This is the right half of a small mechanical bird's body, 100 a year, seen close up and loaded only by handling. Take the perch bar's axis as height 0, the 8 mm post as x = 0 with the beak toward +x, and distances to the right from the middle plane. The half is held by an M2 × 10 countersunk screw into a frame boss at x −8, height 33, whose face lies 6.5 mm out. The post is bare up to height 16, where the frame begins. A 1.8 mm leg enters from x 0, height 6.5, 8 mm out, and slopes to x −6, height 17. A tail root 8 mm wide and 5 mm high swings down 7 degrees from rest about x −17, height 26. The head turns above height 51 on a neck at x 12. A flat-backed wing, 46 mm long, is glued on round x −7, height 31, 13.2 mm out.

Feathers in overlapping rows would need a costly mould, and 100 a year do not pay for one, so the half is printed in resin and painted by hand. The plumage is part of the print: each feather's root is buried and its tip lies over the row below.

The body is split on its middle plane, so it closes sideways over works that are already on the post. The wall is 1.2 mm, which leaves the inside free for them. Round the edge of the floor, where the underside curves up past the hollow's square corner, it thins to about 0.7 mm; that still prints, and only handling loads it. A solid boss, 6 mm across, reaches in to the frame's face and takes the screw. The screw's head sits 12 mm out in a recess under the wing, where it cannot be seen.

The flank is cut flat for the wing to be glued to. The rear is slotted from height 21.2 to 29, so the tail can swing, with two feathers laid over the gap. The post has a half hole of 8.2 mm and the leg a round hole of 2 mm.

CAD program (build123d, mm):

```python
"""Right shell. The post stands on x = 0, the right is toward -Y, and z is the height above the perch bar's axis plus 300."""

import functools
import math
from build123d import *

def sin(angle):
    return math.sin(math.radians(angle))


def cos(angle):
    return math.cos(math.radians(angle))


CLEARANCE = {2: 2.2, 2.2: 2.4, 2.5: 2.7, 3: 3.2}  # ISO 273, fine
PERCH_Z = 300
POST_D = 8
BODY_ROWS = [(312.5, -5, 6, 4.5), (314, -14, 12, 9), (318, -25, 17, 12.8), (323, -31, 20, 14.6), (328, -29, 22.5, 15.6),
             (335, -19.5, 24, 16), (342, -10.5, 24.5, 15), (347, -4, 24, 13.3), (351, 0.5, 23.5, 11.5)]
SHELL = 1.2
NECK_Z = 351.4
WING_AT = (-7, 13.2, 331)
WING_FACING = (-0.16, 1, 0.12)
WING_DROOP = 35
LEG_Y, LEG_D, ANKLE, HIP = 8, 1.8, 6.5, Vector(-6, 17)
ROD_TOP = 324.5
FRAME_W = 13
FRAME_FOOT = 316
SHELL_SCREW, SHELL_SEAT = Vector(-8, 333), 12
SMALL_ARM = 1.5
TAIL_PIVOT = Vector(-17, ROD_TOP + SMALL_ARM)
BASED = (Align.CENTER, Align.CENTER, Align.MIN)
LOW = (Align.MIN, Align.MIN, Align.MIN)
UP = Vector(0, 0, 1)
X, Y = Vector(1, 0, 0), Vector(0, 1, 0)


def drill(diameter, at, along, depth, sunk=0):
    """A hole from at; sunk is the diameter of its countersink."""
    with Locations(Plane(Vector(at), z_dir=along)):
        Cylinder(diameter / 2, depth, align=BASED, mode=Mode.SUBTRACT)
        if sunk:
            Cone(sunk / 2, diameter / 2, (sunk - diameter) / 2, align=BASED, mode=Mode.SUBTRACT)


def block(x0, x1, y0, y1, z0, z1, mode=Mode.ADD):
    with Locations((x0, y0, z0)):
        Box(x1 - x0, y1 - y0, z1 - z0, align=LOW, mode=mode)


def spindle(a, b, radius):
    """A petal or feather: a body that swells to radius between the points a and b."""
    a, b = Vector(a), Vector(b)
    length, end = (b - a).length, radius / 4
    rim = [Vector(0, 0, 0), Vector(end, 0, 0), Vector(radius, 0, length / 2), Vector(end, 0, length), Vector(0, 0, length)]
    half = Face(Wire([Edge.make_line(*rim[:2]), Edge.make_three_point_arc(*rim[1:4]), Edge.make_line(*rim[3:]), Edge.make_line(rim[4], rim[0])]))
    way = (b - a).normalized()
    return Plane(a, x_dir=way.cross(way.cross(UP if abs(way.Z) < 0.99 else X)), z_dir=way) * Solid.revolve(half, 360, Axis.Z)


def spot(place, y):
    """The point at place (x, z) and that y."""
    x, z = tuple(place)[:2]
    return [x, y, z]


def upright(place, y, turn=0):
    """Stands a flat piece up at place (x, z): its back lies at y, and it grows toward -Y."""
    return Pos(*spot(place, y)) * Rot(90, 0, 0) * Rot(0, 0, turn)


def rearward(place, y, turn=0):
    """Lays a round piece at place (x, z) with its axis toward +Y."""
    return upright(place, y, turn) * Rot(180, 0, 0)


def section_at(rows, z):
    a, b = next((a, b) for a, b in zip(rows, rows[1:]) if z <= b[0])
    return [u + (v - u) * (z - a[0]) / (b[0] - a[0]) for u, v in zip(a, b)]


def skin(rows, inset=0.0):
    """A loft through level ellipses; with inset, the room that leaves a wall of that thickness."""
    wires = []
    for k, (z, back, front, half) in enumerate(rows):
        below, above = rows[max(k - 1, 0)], rows[min(k + 1, len(rows) - 1)]
        rear, fore, flank = [inset * math.hypot(1, (above[i] - below[i]) / (above[0] - below[0])) for i in (1, 2, 3)]
        back, front, half = back + rear, front - fore, half - flank
        points = [Vector((back + front) / 2 + (front - back) / 2 * cos(a), half * sin(a), z) for a in range(-90, 270, 20)]
        wires.append(Wire([Edge.make_spline(points, periodic=True, parameters=list(range(len(points) + 1)))]))
    return Solid.make_loft(wires)


def on_skin(rows, z, angle, sunk):
    """The point of a skin at that height and angle from the front, sunk into it."""
    _, back, front, wide = section_at(rows, z)
    return Vector((back + front) / 2 + ((front - back) / 2 - sunk) * cos(angle), (wide - sunk) * sin(angle), z)


def feather(rows, top, bottom, angle, half):
    """One feather between two heights. Its root is buried, and its tip lies over the next row."""
    return spindle(on_skin(rows, top, angle, half * 0.6), on_skin(rows, bottom, angle, half * 0.05), half)


def wing_plane(side):
    normal = Vector(WING_FACING[0], side * WING_FACING[1], WING_FACING[2]).normalized()
    way = Vector(-cos(WING_DROOP), 0, -sin(WING_DROOP))
    return Plane((WING_AT[0], side * WING_AT[1], WING_AT[2]), x_dir=way - normal * way.dot(normal), z_dir=normal)


BODY_FEATHERS = [(349, 341.5, (8, 25, 42, 59, 76, 93, 110, 127, 144, 161)), (344.5, 336, (16, 33, 50, 67, 119, 136, 153, 171)), (339.5, 331, (7, 23, 39, 55, 146, 162)),
                 (334.5, 326, (15, 31, 47, 63)), (329.5, 321.5, (7, 23, 39, 55, 71)), (324.5, 317.5, (15, 31, 47, 63, 79)), (319.5, 314.3, (9, 31, 53, 75, 122, 144, 166))]
TAIL_COVERTS = [((-21, 1.9, 333.2), (-35, 1.5, 330.4)), ((-21, 5.2, 332), (-33, 4.8, 330.2))]  # over the tail's slot


@functools.cache
def make_left_shell():
    """The +Y half of the body, which is mirrored at the end into the right one."""
    flank = wing_plane(1)
    with BuildPart() as piece:
        add(skin(BODY_ROWS))
        add([feather(BODY_ROWS, top, bottom, angle, 1.8) for top, bottom, angles in BODY_FEATHERS for angle in angles])
        add([spindle(root, tip, 1.7) for root, tip in TAIL_COVERTS])
        split(bisect_by=flank, keep=Keep.BOTTOM)
        with BuildPart(mode=Mode.SUBTRACT):
            add(skin([*BODY_ROWS[1:], (NECK_Z + 1, 1.5, 23, 10.8)], SHELL))
            split(bisect_by=flank.offset(-SHELL), keep=Keep.BOTTOM)
            with Locations(rearward(SHELL_SCREW, FRAME_W / 2)):  # boss
                Cylinder(3, 12, align=BASED, mode=Mode.SUBTRACT)
        block(-40, 40, -30, 0, PERCH_Z, NECK_Z + 5, Mode.SUBTRACT)
        block(-40, -24, 0, 6, TAIL_PIVOT.Y - 4.8, TAIL_PIVOT.Y + 3, Mode.SUBTRACT)
        drill(POST_D + 0.2, (0, 0, PERCH_Z), UP, FRAME_FOOT - PERCH_Z)
        drill(4.6, spot(SHELL_SCREW, SHELL_SEAT), Y, 5)  # under the wing
        drill(CLEARANCE[2], spot(SHELL_SCREW, SHELL_SEAT), -Y, 8, sunk=4.6)
        drill(LEG_D + 0.2, (0, LEG_Y, PERCH_Z + ANKLE), Vector(HIP.X, 0, HIP.Y - ANKLE), 13)
    return piece.part


with BuildPart() as piece:
    add(make_left_shell())
    mirror(about=Plane.XZ, mode=Mode.REPLACE)

result = piece.part
```
